- Purpose: the last front panel to go into a rack power strip. It closes the opening through which the earth nuts are tightened.
- Datum: middle of the front face. The previous panel butts 21.5 to one side and brings a lip 2.5 long behind the seam, 2.15 to 3.35 deep.
- At the other end there is a 1 mm gap to a hollow cap, which must be covered from behind. The cap's hollow starts 2 behind the face and is 39.6 high.
- It slides in from the cap's end along a channel: mouth 38.6 high; grooves 41 across, 1.3 to 3.2 deep; hook slots 1.9 wide, 39.1 between centres, to 4.6 deep; 34.8 clear behind.
- A rubber buffer, 10 across at its root in the cap and 8.4 at its tip, presses lengthwise on the cap-side end with about 20 N, centred 8 behind the face.
- The earth stud's end lies 31.6 behind the face.
- Dry indoor air, 0 to 40 °C; 20,000 a year.

A 2 mm plate would close the hole, but the buffer pushes 8 mm behind the face, where a plate has nothing to push on. So the cap-side end gets a wall 12 wide, reaching 13 deep, with a brace 10 long behind it. This covers the buffer's whole 8.4 mm tip, which bears from 3.8 to 12.2 deep, clear of the lip that ends at 3.35.

The part is moulded in PC-ABS V0, face in the cavity. Four cross ribs, 1.2 thick and 6 high at 10 mm pitch, keep the face stiff and flat. They are 33.6 long and pass between the channel's upstands. The first rib starts 5.9 from the end, clear of the neighbour's 2.5 lip.

Flanges of 1.6 run in the 1.9 grooves, with hooks that hold the channel's walls together. Chamfers of 0.4 on the flanges' ends help them in. At the cap side a 2.5 lip bridges the 1 mm gap.

The model, in CadQuery:

```python
"""Blank panel."""

import cadquery as cq

DRAFT = 0.5
BODY = 43.6
OPENING = 38.6
LIP = 1.3
GROOVE = 1.9
HOOK = 1.3
HOOK_DEPTH = 1.4
BLANK_PANEL = 43
PANEL_WALL, SEAM_CHAMFER = 2, 0.3
PLAY, SIDE_PLAY, LEAD_IN = 0.15, 0.3, 0.4  # a side in the grooves: in depth, and across the channel's mouth
LAP, LAP_T = 2.5, 1.2  # a lip lies behind each seam
BUFFER_D = 10
BUFFER_DEPTH = 8
FLANGE_FRONT, FLANGE_BACK = LIP + PLAY, LIP + GROOVE - PLAY
FLANGE_SPAN, FLANGE_WIDTH = BODY - 2 * (LIP + SIDE_PLAY), 3
HOOKS_APART, RIB_SPAN, PANEL_RIB = FLANGE_SPAN - HOOK, 33.6, 1.2
BLANK_RIBS, BLANK_RIB_PITCH, BLANK_RIB_HEIGHT = 4, 10, 6


def panel_section():
    """A face with a hooked flange for each groove: x is the depth behind the face, y runs upward."""
    face, flange = OPENING / 2 - SIDE_PLAY, FLANGE_SPAN / 2
    upper = [
        (0, face),
        (FLANGE_FRONT, face),
        (FLANGE_FRONT, flange),
        (FLANGE_BACK + HOOK_DEPTH, flange),
        (FLANGE_BACK + HOOK_DEPTH, flange - HOOK),
        (FLANGE_BACK, flange - HOOK),
        (FLANGE_BACK, flange - FLANGE_WIDTH),
        (PANEL_WALL, flange - FLANGE_WIDTH),
    ]
    return upper + [(x, -y) for x, y in reversed(upper)]


def panel(length):
    """A plain panel, its face on z = 0 and looking up; at its right end, a lip reaches behind its neighbour."""
    end, top = length / 2, -PANEL_WALL - PLAY
    plate = (
        cq.Workplane(cq.Plane(origin=(0, 0, 0), xDir=(0, 0, -1), normal=(1, 0, 0)))
        .polyline(panel_section())
        .close()
        .extrude(end, both=True)
    )
    plate = plate.faces(">Z").edges("|Y").chamfer(SEAM_CHAMFER)
    plate = (
        plate.edges("|Z")
        .filter(lambda e: abs(e.Center().y) > HOOKS_APART / 2 - HOOK and e.Center().z < top)
        .chamfer(LEAD_IN)
    )
    lap = (
        cq.Workplane("XZ")
        .polyline([
            (end - PANEL_RIB, -PANEL_WALL),
            (end - PANEL_RIB, top - LAP_T),
            (end + LAP, top - LAP_T),
            (end + LAP, top - LEAD_IN),
            (end + LAP - 2 * LEAD_IN, top),
            (end, top),
            (end, -PANEL_WALL),
        ])
        .close()
        .extrude(RIB_SPAN / 2, both=True)
    )
    return plate.union(lap)


back = cq.Plane(origin=(0, 0, -PANEL_WALL), xDir=(1, 0, 0), normal=(0, 0, -1))

# ribs
ribs = (
    cq.Workplane(back)
    .rarray(BLANK_RIB_PITCH, 1, BLANK_RIBS, 1)
    .rect(PANEL_RIB, RIB_SPAN)
    .extrude(BLANK_RIB_HEIGHT, taper=DRAFT)
)

# a braced wall for the buffer
wall_height = BUFFER_DEPTH + BUFFER_D / 2 - PANEL_WALL
wall = (
    cq.Workplane(back)
    .center((BLANK_PANEL - PANEL_RIB) / 2, 0)
    .rect(PANEL_RIB, BUFFER_D + 2)
    .extrude(wall_height, taper=DRAFT)
)
brace = (
    cq.Workplane(back)
    .center((BLANK_PANEL - BLANK_RIB_PITCH) / 2, 0)
    .rect(BLANK_RIB_PITCH, PANEL_RIB)
    .extrude(wall_height, taper=DRAFT)
)

result = panel(BLANK_PANEL).union(ribs).union(wall.union(brace))
```
